A vacuum gripper lifts cases of up to 25 kg at 0.5 g, and this part joins its suction plate to the robot and spreads the vacuum. Take the middle of its upper face as the datum, z downward. Above sits a 104 mm disc on four pillars with M8 threads, on a 62 mm circle at 45°. Below comes a 224 × 110 suction plate with air holes up to x = ±82.5 and y = ±25.5, and M5 threads at x = 0, ±54 and ±104, y = ±46. On the end at x = 112 hangs a vacuum ejector with two M4 screws at y = ±20, z = 12, and its port at z = 14. A hose clamp with an M8 stud stands at (80, −22). The vacuum works at −0.6 bar, and the ejector can draw −0.85 bar. Build 40 a year, light enough for fast moves.

One block of 6061 does three jobs: bracket, vacuum chamber and ejector mount. Milling suits 40 a year, and a single piece has no seams of its own to leak.

The chamber is 194 × 61 and 27 deep, so it covers every air hole. Its roof is 6 mm. Under the ejector's full 0.085 MPa it bends like a strip clamped along both sides: 0.5 × 0.085 × 61² / 6² = 4.4 MPa. The four M8 heads lie inside the chamber and clamp the roof to the disc, and they are reached before the plate goes on. Their clearance holes open into the chamber, and so does the hose clamp's M8 thread, which goes right through the roof. The heads, the stud and the plate's joint must therefore be set with sealant, or they leak.

Only the lowest 8 mm keep the full 110 width, as a flange for ten M5 screws. Above it the body narrows to 70, which saves mass and leaves room for the screw heads. The end walls are 15 thick, so the ejector's M4 threads stay blind; one 12 mm hole leads to its port. Two shallow spots on the back mark spare ports. The aluminium is left bare.

The part in CadQuery (millimetres):

```python
"""Gripper body. z points down, as in the brief, but the origin lies 262 above the middle of the upper face."""

import math
import cadquery as cq

FLANGE_OUT = 175
PITCHES = {3: 0.5, 4: 0.7, 5: 0.8, 6: 1, 8: 1.25, 10: 1.5, 12: 1.75, 16: 2, 20: 2.5, 22: 1.5}
CLEARANCES = {3: 3.4, 4: 4.5, 5: 5.5, 6: 6.6, 8: 9, 10: 11, 12: 13.5, 16: 17.5, 20: 24}
COUNTERBORES = {3: 6.5, 4: 8, 5: 10, 6: 11, 8: 15, 10: 18, 12: 20, 16: 26, 20: 44}
CLAMP_STUD = (8, 12)
ADAPTER = (118, 10)
PILLAR = (16, 65, 62)  # diameter, length, circle
GRIPPER_DISC = (104, 12)
GRIPPER = (224, 110, 70, 25, 8)  # length, width, width and height of its back, flange
EJECTOR = (26, 56, 44)  # depth, width, height
HOSE_CLAMP_AT, SPARE_PORTS = (80, -22), [(62, 12), (88, 12)]  # on its back


def tapped_hole(d, length, grip):
    """A blind tapped hole that runs from the origin toward -x."""
    pitch = PITCHES[d]
    thread = math.ceil(length - grip + 1.5 * pitch)
    drill = round(d - pitch + 0.01, 1)
    depth = thread + 2 * pitch
    return (
        cq.Workplane("XY")
        .polyline([
            (0, 0),
            (0, d / 2),
            (-thread, d / 2),
            (-thread, drill / 2),
            (-depth, drill / 2),
            (-depth - 0.3 * drill, 0),
        ])
        .close()
        .revolve(360, (0, 0), (1, 0))
    )


ADAPTER_Z = FLANGE_OUT + ADAPTER[1]
DISC_Z = ADAPTER_Z + PILLAR[1]
BACK_Z = DISC_Z + GRIPPER_DISC[1]
SUCTION_POINTS = [(x, y) for x in (-104, -54, 0, 54, 104) for y in (-46, 46)]

back = cq.Workplane("XY", origin=(0, 0, BACK_Z))
flange = cq.Workplane("XY", origin=(0, 0, BACK_Z + GRIPPER[3]))
end = cq.Workplane("YZ", origin=(GRIPPER[0] / 2, 0, BACK_Z))

# the vacuum chamber
chamber = (
    cq.Workplane("XY", origin=(0, 0, BACK_Z + 6))
    .rect(2 * 97, 2 * 30.5)
    .extrude(GRIPPER[3] + GRIPPER[4])
    .edges("|Z")
    .fillet(8)
)

body = (
    back.rect(GRIPPER[0], GRIPPER[2])
    .extrude(GRIPPER[3])
    .union(flange.rect(GRIPPER[0], GRIPPER[1]).extrude(GRIPPER[4]))
    .cut(chamber)
)

# gripper screws, suction plate screws
body = body.cut(back.polarArray(PILLAR[2] / 2, 45, 360, 4).circle(CLEARANCES[8] / 2).extrude(6))
body = body.cut(flange.pushPoints(SUCTION_POINTS).circle(CLEARANCES[5] / 2).extrude(GRIPPER[4]))

# ejector screws and the air passage between them
ejector_hole = tapped_hole(4, 35, EJECTOR[0])
for y in (-20, 20):
    body = body.cut(ejector_hole.translate((GRIPPER[0] / 2, y, BACK_Z + 12)))
body = body.cut(end.center(0, 14).circle(12 / 2).extrude(-17))

# hose clamp stud and spare ports
body = body.cut(back.pushPoints([HOSE_CLAMP_AT]).circle(CLAMP_STUD[0] / 2).extrude(6))
body = body.cut(back.pushPoints(SPARE_PORTS).circle(COUNTERBORES[6] / 2).extrude(1.5))

result = body
```
